Each end of a push rod needs a threaded seat for a bought rod end. The rod is a seamless tube, 60 mm outside with a 6 mm wall, cut square. The rod end has an M36 x 3 shank. Measured from its eye, a thin lock nut ends at 90 mm and the shank at 140 mm. The rod pushes with 38 kN at work and up to 70 kN when the drive trips, and pulls with about 12 kN. A machine has two rods, so 240 seats are needed a year. They stay in for good.

The thrust is much greater than the pull, so it should pass through a shoulder and not through a weld. The plug has a 60 mm collar, 15 mm long, that bears on the tube's end, and a 47.7 mm spigot, 40 mm long, that centres it in the 48 mm bore. The weld round the collar carries only the pull. If collar and tube met square and flush, it would have no groove and couldn't be counted on through the 6 mm wall. So the collar's edge at the tube has a 3 mm x 45° bevel. A weld 3 mm deep has 537 mm², and 12 kN on it is 22 MPa; the 481 mm² of shoulder left inside it take the 70 kN at 146 MPa.

The M36 x 3 thread runs through all 55 mm. The shank engages 50 mm of it, 1.4 times its diameter, and the lock nut bears on the collar's face.

I turn it from S355 bar, which welds well, and drill and tap it in the same chucking. The spigot's end has a 1 mm chamfer to lead it into the tube.

CAD program (FreeCAD, mm):

```python
"""Rod plug. z = 0 is the collar's outer face, where the lock nut bears, 90 mm from the rod end's eye; the spigot points to +z."""

import FreeCAD as App
import Part
from FreeCAD import Vector

ROD_D = 60
ROD_WALL = 6
ROD_THREAD = (36, 3)
ROD_PLUG = (15, 40)
WELD_BEVEL = 3  # at 45 degrees, on the collar's edge at the tube: the weld's groove


def half_section(*points):
    """Half the section of a turned piece, from its corners (r, z)."""
    corners = [Vector(r, 0, z) for r, z in points]
    return Part.Face(Part.makePolygon(corners + corners[:1]))


spigot, thread = ROD_D / 2 - ROD_WALL - 0.15, ROD_THREAD[0] / 2
section = half_section(
    (thread, 0),
    (ROD_D / 2 - 1, 0),
    (ROD_D / 2, 1),
    (ROD_D / 2, ROD_PLUG[0] - WELD_BEVEL),
    (ROD_D / 2 - WELD_BEVEL, ROD_PLUG[0]),
    (spigot, ROD_PLUG[0]),
    (spigot, sum(ROD_PLUG) - 1),
    (spigot - 1, sum(ROD_PLUG)),
    (thread, sum(ROD_PLUG)),
)
plug = section.revolve(Vector(0, 0, 0), Vector(0, 0, 1), 360)

result = plug
Part.show(result)
```
